One stub at a robot's elbow carries the forearm on its inner end and a bell crank on its outer end. Positions are from the robot's middle plane.

- Lower arm's ear: 95 mm bore from 92 to 140 mm, six M10 threads on a 65 mm radius, about 1 mm of shims on its face, and a grease port at 128 mm that must feed the forearm's bearing.
- Forearm: taper roller bearing 60 x 95 x 23 from 49 to 72 mm, fitted to the stub beforehand; seal 95 x 120 x 12 from 75 to 87 mm.
- Bell crank: hub from 161 mm; seal on 60 mm at 162 to 170 mm; two bearings 50 x 80 x 20 from 174 to 238 mm, clamped by an M50 x 1.5 nut with a tab washer.
- Loads: 43 kN at the forearm's bearing; 16 kN from the bell crank, acting up to 267 mm out.
- Removable from outside. 200 a year.

The stub goes in from outside with its inner ring on, so the 95 mm pilot has to be wider than the ring and its rollers. It is, and the same ground surface carries the seal. A 70 mm neck gives the ring its shoulder.

The weakest place is where the outer end drops to 50 mm. There 16 kN acts over 267 - 174 = 93 mm: 1.5 kN m, or 121 MPa. 42CrMo4 takes that well, but not at a sharp corner, where a load that reverses starts a crack. So the corner at 174 mm has a radius of 0.8 mm, which clears the bearing's own 1 mm corner, and the one at the flange, at 158 mm, a radius of 2 mm, which ends 2 mm short of the seal. The peak at 174 mm is then about 2.4 x 121 = 290 MPa, which the steel bears when quenched and tempered. It is turned, and the seats are ground.

The 160 mm flange ends at 158 mm, and the bell crank begins at 161. The M10 heads are sunk 9 mm and end at 159, short of the bell crank. Two M8 holes jack the stub out.

Grease enters a groove round the pilot at 128 mm, and goes through a 4 mm cross hole and a 10 mm bore to the inner end. The thread has a milled slot, 7 mm wide, for the washer's tab.

The model, in OpenSCAD:

```openscad
// Near elbow shaft.

$fn = 96;
TURNED_FN = 240;
EPS = 1;

LEAD_IN = 0.8;  // chamfer at seats and shaft ends
EDGE_BREAK = 0.5;  // on cut edges that a hand meets
EAR_FACE = 140;
BELL_BEARING_BORE = 50;  // 32010
BELL_BEARING_WIDTH = 20;
ELBOW_BEARING_BORE = 60;  // 32012
ELBOW_BEARING_WIDTH = 23;
PRESS = 0.04;
SLIP = 0.04;
SEAT = 0.02;
STUB_FLANGE_D = 160;
STUB_FLANGE = 17;
STUB_PILOT_D = 95;
STUB_SCREWS_R = 65;
STUB_SCREW_SEAT = 149;
ELBOW_CUP_AT = 49;
STUB_NECK_D = 70;
STUB_NECK = 3;
BELL_CONE_AT = 174;
BELL_SPACER = 24;
SHIM = 1;  // nominal; picked at assembly to set the preload of the forearm's bearings
ELBOW_GREASE_Y = 128;
SCREW_CLEARANCE = 11;  // M10
JACKING_D = 8;

STUB_TOP = EAR_FACE + SHIM + STUB_FLANGE;
STUB_HEAD_ROOM = 17.5;
STUB_SHOULDER = ELBOW_CUP_AT + ELBOW_BEARING_WIDTH;
STUB_GROOVE_D = STUB_PILOT_D - 4;  // takes grease from the ear's port to the holes that lead behind the bearing
STUB_GROOVE = 5;

BELL_SHOULDER_D = 60;
BELL_NUT_AT = BELL_CONE_AT + 2 * BELL_BEARING_WIDTH + BELL_SPACER;
BELL_THREAD_D = BELL_BEARING_BORE;  // M50 x 1.5 for a KM10 nut
BELL_TOP = BELL_NUT_AT + 16;
BELL_GROOVE_D = 47.6;
TAB_SLOT = 7;  // for the inner tab of an MB10 washer, DIN 5406
TAB_SLOT_FLOOR = 21;

// Rounded inner corner of a shaft where it rises from a shoulder
function inner_corner(r, z, radius) =
    [for (a = [270:-5:180]) [r + radius * (1 + cos(a)), z + radius * (1 + sin(a))]];

module section() {
    seat_r = (ELBOW_BEARING_BORE + PRESS) / 2;
    neck_r = STUB_NECK_D / 2;
    pilot_r = (STUB_PILOT_D - SLIP) / 2;
    flange_r = STUB_FLANGE_D / 2;
    shoulder_r = BELL_SHOULDER_D / 2;
    bell_r = (BELL_BEARING_BORE + SEAT) / 2;
    thread_r = BELL_THREAD_D / 2;
    pilot_at = STUB_SHOULDER + STUB_NECK;
    flange_at = EAR_FACE + SHIM;

    polygon(concat(
        [
            [0, ELBOW_CUP_AT],
            [seat_r - LEAD_IN, ELBOW_CUP_AT],
            [seat_r, ELBOW_CUP_AT + LEAD_IN],
            [seat_r, STUB_SHOULDER],
            [neck_r - LEAD_IN, STUB_SHOULDER],
            [neck_r, STUB_SHOULDER + LEAD_IN],
            [neck_r, pilot_at],
            [pilot_r - LEAD_IN, pilot_at],
            [pilot_r, pilot_at + LEAD_IN],
            [pilot_r, flange_at],
            [flange_r - LEAD_IN, flange_at],
            [flange_r, flange_at + LEAD_IN],
            [flange_r, STUB_TOP - LEAD_IN],
            [flange_r - LEAD_IN, STUB_TOP]
        ],
        // inner corners that the bell crank bends; the second clears its bearing's 1 mm corner
        inner_corner(shoulder_r, STUB_TOP, 2),
        [
            [shoulder_r, BELL_CONE_AT - LEAD_IN],
            [shoulder_r - LEAD_IN, BELL_CONE_AT]
        ],
        inner_corner(bell_r, BELL_CONE_AT, 0.8),
        [
            [bell_r, BELL_NUT_AT],
            [thread_r, BELL_NUT_AT],
            [thread_r, BELL_TOP - LEAD_IN],
            [thread_r - LEAD_IN, BELL_TOP],
            [0, BELL_TOP]
        ]
    ));
}

module blank() {
    rotate_extrude($fn = TURNED_FN)
        difference() {
            section();
            translate([STUB_GROOVE_D / 2, ELBOW_GREASE_Y - STUB_GROOVE / 2])
                square([4, STUB_GROOVE]);
            translate([BELL_GROOVE_D / 2, BELL_NUT_AT - 3])
                square([4, 4]);
        }
}

// A countersunk hole with a drill's point, down from z = 0
module drill(d, depth, sink) {
    r = d / 2;
    rotate_extrude()
        polygon([
            [0, EPS],
            [0, -depth - r / tan(59)],
            [r, -depth],
            [r, r - sink / 2],
            [sink / 2, 0],
            [sink / 2, EPS]
        ]);
}

difference() {
    blank();

    // flange screws and their heads
    for (a = [30:60:330])
        rotate([0, 0, a])
            translate([STUB_SCREWS_R, 0, STUB_TOP]) {
                drill(SCREW_CLEARANCE, STUB_FLANGE + 1, STUB_HEAD_ROOM + 2 * EDGE_BREAK);
                translate([0, 0, STUB_SCREW_SEAT - STUB_TOP])
                    cylinder(d = STUB_HEAD_ROOM, h = STUB_TOP - STUB_SCREW_SEAT + EPS);
            }

    // jacking holes
    for (a = [60, 240])
        rotate([0, 0, a])
            translate([STUB_SCREWS_R, 0, STUB_TOP - STUB_FLANGE - EPS])
                cylinder(d = JACKING_D, h = STUB_FLANGE + 2 * EPS);

    // grease way
    translate([0, 0, ELBOW_CUP_AT])
        rotate([180, 0, 0])
            drill(10, ELBOW_GREASE_Y - ELBOW_CUP_AT + 3, 12);

    // cross hole
    translate([2, 0, ELBOW_GREASE_Y])
        rotate([0, 90, 0])
            cylinder(d = 4, h = STUB_GROOVE_D / 2 - 2 + EPS);

    // tab slot
    corner = TAB_SLOT / 2 - 1;
    translate([0, TAB_SLOT_FLOOR + 5, BELL_NUT_AT - 1])
        linear_extrude(BELL_TOP - BELL_NUT_AT + 1 + EPS)
            offset(r = corner)
                square([TAB_SLOT - 2 * corner, 10 - 2 * corner], center = true);
}
```
